The half-round hood over a turbine runner needs a foot along its front half, by which it is held down and lands in the same place after each service. With x along the shaft and y toward the front, both from the hood's centre, the foot joins the hood's end faces at x = ±180 and its shell at y = 370, leaves the shaft seal free inside y = 120, and rests on a flat machined deck with M12 threads at x = ±205, ±123 and ±41 on y = 398 and at x = ±205 on y = 276 and 154, and a fixed 12 mm dowel at x = 0, y = 398. A second fixed dowel, at x = 0, y = -398, stands in a slot along y in the rear half's foot. The hood weighs up to 80 kg and sees heavy spray without pressure; 40 are needed a year.

The joint must keep spray in and be opened repeatedly. Pressure is absent, so flatness matters more than strength. The flange is a U cut from S235 plate in one piece, with no seam at the corners where a leak could start. It is 18 mm thick and rests metal to metal on the deck, with sealant.

The legs are 50 mm wide, from x = 180 to 230, so their bolts stand 25 mm from either edge. The cross piece is 55 mm deep, from y = 370 to 425. Bolts are 82 mm apart across the front and 122 mm apart along the legs.

Bolt holes are 13.5 mm, loose enough for ten bolts to enter easily. They do not locate the hood. That is left to the reamed dowel hole, only 0.03 mm over its 12 mm pin. The hood could still turn about this one pin; the second dowel, in the rear foot's slot, prevents that. The two outer corners are rounded at 5 mm, and the open upper edges are broken by 0.5 mm.

The model, in FreeCAD:

```python
"""Hood flange."""

import FreeCAD as App
import Part
from FreeCAD import Vector

CLEAR = {3: 3.4, 4: 4.5, 5: 5.5, 6: 6.6, 8: 9, 10: 11, 12: 13.5, 16: 17.5, 20: 22}
PIN_FREE = 0.03
EDGE = 0.5  # cut edges that a hand meets are broken so much before painting
HOOD_R = 370
HOOD_W = 360
HOOD_FLANGE_W, HOOD_FLANGE_L, HOOD_FLANGE_T = 460, 850, 18
HOOD_BOLT_X, HOOD_BOLT_Y, HOOD_BOLT_STEP = 205, 398, 122
HOOD_BOLTS = [(HOOD_BOLT_X * (0.4 * k - 1), HOOD_BOLT_Y) for k in range(6)] + [(x, HOOD_BOLT_Y - k * HOOD_BOLT_STEP) for x in (-HOOD_BOLT_X, HOOD_BOLT_X) for k in (1, 2)]
DOWEL_D = 12
LABYRINTH_R = 120


def boss(d, start, end, at=((0, 0),)):
    """Cylinders along z."""
    return [Part.makeCylinder(d / 2, end - start, Vector(x, y, start)) for x, y in at]


def bore(part, d, start, end, at=((0, 0),)):
    return part.cut(boss(d, start, end, at))


def free_edges(plate, x):
    """The upper edges of the flange that lie open: its sides at x, and its end beyond the hood."""
    top = [e for e in plate.Edges if e.CenterOfMass.z > plate.BoundBox.ZMax - 0.01]
    return [e for e in top if abs(e.CenterOfMass.x) > x - EDGE or abs(e.CenterOfMass.y) > HOOD_R + EDGE]


def hood_flange():
    """Bolted metal to metal on the deck, with sealant."""
    x, y, inner = HOOD_FLANGE_W / 2, HOOD_FLANGE_L / 2, HOOD_W / 2
    flange = Part.makeBox(2 * x, y - LABYRINTH_R, HOOD_FLANGE_T, Vector(-x, LABYRINTH_R, 0))
    corners = [e for e in flange.Edges if abs(e.CenterOfMass.z - HOOD_FLANGE_T / 2) < 0.01 and e.CenterOfMass.y > y - 0.01]
    flange = flange.makeFillet(5, corners)
    flange = flange.cut(Part.makeBox(2 * inner, HOOD_R - LABYRINTH_R, HOOD_FLANGE_T, Vector(-inner, LABYRINTH_R, 0)))
    flange = flange.makeChamfer(EDGE, free_edges(flange, x))
    return bore(flange, CLEAR[12], 0, HOOD_FLANGE_T, HOOD_BOLTS)


flange = bore(hood_flange(), DOWEL_D + PIN_FREE, 0, HOOD_FLANGE_T, [(0, HOOD_BOLT_Y)])

result = flange
Part.show(result)
```
